Background: a drone's propeller has two blades that swing on pivots, so that they fold for transport. This part joins them to the motor from below; a 3 mm plate with the same five holes closes over them from above and shares their pull.

Datum: the motor shaft's axis, on the motor's top face.
- Motor: face 33 mm across; shaft end 5.96 mm, standing 12.5 high; two M3 threads, 12.5 either side.
- Pivot bolts: 4.95 mm, 30 either side, in line with the M3 threads.
- Blade roots: round, 25 mm across, 6.5 thick, with a 0.5 mm washer on each face. They must turn at least 90° each way.
- Pull: 1.7 kN per blade at 4,700 rpm. Lift: 106 N in all. Torque: 2.6 N m.
- Wet outdoor use, frequent blade changes.
- 1,800 a year.

Both blades need a gap of 6.5 + 2 × 0.5 = 7.5 mm that doesn't close when the screws are tightened. I make plate and spacer in one: a 3 mm plate with a boss in its middle, 10.5 high in all, on which the upper plate lands. A loose spacer would be one more thing to drop at every blade change.

Half of each blade's pull, 850 N, reaches this plate. Beside the 5 mm pivot hole it is 12 × 3 mm, so it sees 24 MPa, and the bolt bears on it with 57 MPa. 6061-T6 is ample, and milling from plate keeps holes and faces true for balance.

The outline is 78 × 17 with round ends. The boss is 34 long, which leaves 0.5 mm to each blade root; its rounded ends let the blades swing past. The shaft's end centres the part in a 6 mm hole, and the M3 screws pass through the boss in 3.4 mm holes.

The part in build123d (millimetres):

```python
"""Blade hub."""

from build123d import *

CLEARANCE = {3: 3.4, 4: 4.5, 5: 5.5}  # ISO 273 medium
PROP_PILOT_D = 6
PROP_SCREWS = 25
BRIDGE_L, BRIDGE_W, BRIDGE_T, BRIDGE_BOSS_L = 78, 17, 3, 34
PIVOT_R = 30
PIVOT_D = 5
BLADE_ROOT_T = 6.5
BLADE_WASHER_T = 0.5
BLADE_GAP = BLADE_ROOT_T + 2 * BLADE_WASHER_T

with BuildPart() as hub:
    with BuildSketch():
        SlotOverall(BRIDGE_L, BRIDGE_W)
    extrude(amount=BRIDGE_T)
    with BuildSketch():
        SlotOverall(BRIDGE_BOSS_L, BRIDGE_W)
    extrude(amount=BRIDGE_T + BLADE_GAP)
    Hole(PROP_PILOT_D / 2)
    with GridLocations(PROP_SCREWS, 0, 2, 1):
        Hole(CLEARANCE[3] / 2)
    with GridLocations(2 * PIVOT_R, 0, 2, 1):
        Hole(PIVOT_D / 2)

result = hub.part
```
